A 52 mm condenser lens sits over the LED of a stage light and needs holding down without hard contact on the glass. Your part does the holding.

Three posts with M3 threads stand on a 38 mm radius round the beam axis, their tops level; call that height zero. The lens's domed middle, 44 mm across, rises through zero. Its flat edge is 2.4 mm below, and on it lies a silicone O-ring of 46 mm bore and 3 mm cord. The part must press the O-ring evenly all the way round. It is hot there, close to a 117 W source, and light that strays from the lens will strike the part. Build rate is 3,000 a year.

The posts' height already sets the squeeze: a 3 mm cord in a 2.4 mm gap is pressed by 20%. The part only has to be flat, stiff and indifferent to heat, so it is a ring laser cut from 1.5 mm 5052 aluminium and left bare.

The 45.5 mm bore clears the dome by 0.75 mm a side and still covers the O-ring's full width. I keep a complete ring instead of three arms, because arms would press the rubber hard near the posts and lightly between them. The outside is 88 mm across, which leaves 4.3 mm of metal beyond each 3.4 mm screw hole. There are no bends, so nothing can spoil the flatness after cutting.

The part in FreeCAD (millimetres):

```python
"""Lens bracket."""

import math

import FreeCAD as App
import Part
from FreeCAD import Vector

DOME_D = 44
BRACKET_SCREW_R = 38
PLATE_T = 1.5
CLEAR = {3: 3.4}

outer_d = 2 * BRACKET_SCREW_R + 12
inner_d = DOME_D + 1.5
thickness = PLATE_T
screw_d = CLEAR[3]

holes = [Part.makeCylinder(inner_d / 2, thickness)]
for angle in (90, 210, 330):
    a = math.radians(angle)
    pos = Vector(BRACKET_SCREW_R * math.cos(a), BRACKET_SCREW_R * math.sin(a), 0)
    holes.append(Part.makeCylinder(screw_d / 2, thickness, pos))

result = Part.makeCylinder(outer_d / 2, thickness).cut(holes)
Part.show(result)
```
